Fingers turn this shaft, and it turns a guitar tuner's wheel: 18 turns for one of the wheel. When the fingers let go, the string mustn't drive it back.

Measure along the shaft from the plane of the wheel's axis, positive toward the button.

- Wheel: 18 teeth, module 0.5, centre distance 7.5 mm.
- Inner bearing: blind, 4 mm bore, from -2.4 to a flat floor at -4.3. The reamer leaves the last 0.55 mm undersize.
- Around the teeth: a 7.25 mm bore.
- Outer bearing: 4 mm bore from 3.6 to 15, its mouth chamfered to 4.6 mm.
- Between the outer bearing and the button: a wave washer, 0.5 mm as fitted, then a 0.8 mm nylon washer.
- Button: seats at 16.3, with a socket 6 mm deep for a 4 mm shaft with flats 3.2 mm apart. An M2 screw holds it, reaching in to 17.3.

The string pushes the shaft away from the button with 110 N. Greased for life; 9,000 a year.

One start gives the 18 to 1 ratio. The wheel's pitch radius is 4.5 mm, so 3 mm is left for the worm's, and the lead angle is atan(0.5 / 6) = 4.8 degrees. That holds the string while friction stays above about 0.08.

The shaft is turned from free-cutting steel. The thread is 6.94 mm across and 5.7 mm long, and its shoulder at 3.5 leaves 0.1 mm of end play to the outer bearing.

Thrust goes to the flat end. A lead-in of 0.3 x 0.8 mm takes the end past the unreamed part of the bearing, so it reaches the floor. The face left is 3.34 mm across and carries 110 / 8.8 = 12.5 MPa.

The shaft runs at 3.94 mm in its 4 mm bearings. It ends at 21.5, 0.8 mm short of the socket's bottom, so the screw pulls the button onto its seat. Beside the M2 thread the flats leave 0.6 mm of steel.

CAD program (build123d, mm):

```python
"""Worm."""

from math import pi, radians, tan
from build123d import *

MODULE = 0.5
WORM_D = 7
WORM_SHAFT = 4
WORM_FLATS = 3.2
RUN = 0.06
LEAD = pi * MODULE
WORM_END = -4.3
WORM_START = -2.2
WORM_SHOULDER = 3.5
WORM_NECK = 15
WORM_TIP = 21.5
WORM_ROOT = WORM_D - 4.5 * MODULE
WORM_CHAMFER = 0.5
WORM_LEAD_IN = (0.3, 0.8)
GROOVE_TIP = LEAD / 2 - 2.5 * MODULE * tan(radians(20))
WAVE_T = 0.5
NYLON_T = 0.8
BUTTON_Z = WORM_NECK + WAVE_T + NYLON_T
WORM_FLATS_Z = BUTTON_Z - 0.3
ON = (Align.CENTER, Align.CENTER, Align.MIN)


def turned(*profile):
    """A solid of revolution about z from points (r, z)."""
    with BuildPart(mode=Mode.PRIVATE) as part:
        with BuildSketch(Plane.XZ):
            Polygon(*profile, align=None)
        revolve(axis=Axis.Z)
    return part.part


def drill(places, d, depth):
    """Drills each place along its -z, with the drill's point beyond depth."""
    bit = turned((0, 0), (0, -depth - 0.3 * d), (d / 2, -depth), (d / 2, 0))
    with Locations(*places):
        add(bit, mode=Mode.SUBTRACT)


crest, shaft, root = (WORM_D - RUN) / 2, (WORM_SHAFT - RUN) / 2, WORM_ROOT / 2
with BuildPart() as worm:
    add(turned((0, WORM_END), (shaft - WORM_LEAD_IN[0], WORM_END), (shaft, WORM_END + WORM_LEAD_IN[1]), (shaft, WORM_START),
               (crest - WORM_CHAMFER, WORM_START), (crest, WORM_START + WORM_CHAMFER), (crest, WORM_SHOULDER - WORM_CHAMFER), (crest - WORM_CHAMFER, WORM_SHOULDER),
               (shaft, WORM_SHOULDER), (shaft, WORM_TIP), (0, WORM_TIP)))
    mouth = GROOVE_TIP / 2 + 1.3 * tan(radians(20))
    with BuildSketch(Plane.XZ, mode=Mode.PRIVATE) as groove:
        Polygon((root, -GROOVE_TIP / 2), (root + 1.3, -mouth), (root + 1.3, mouth), (root, GROOVE_TIP / 2), align=None)
    one_turn = sweep(groove.sketch, Edge.make_helix(LEAD, LEAD, root), is_frenet=True, mode=Mode.PRIVATE)
    for k in range(5):
        add(Pos(Z=(k - 2.2) * LEAD) * Rot(0, 0, -162) * one_turn, mode=Mode.SUBTRACT)
    with Locations(*[(side * (WORM_FLATS / 2 + 1), 0, WORM_FLATS_Z) for side in (1, -1)]):
        Box(2, WORM_SHAFT, 10, align=ON, mode=Mode.SUBTRACT)
    drill([Pos(Z=WORM_TIP)], 1.6, 7.5)
    drill([Pos(Z=WORM_TIP)], 2, 6)  # M2

result = worm.part
```
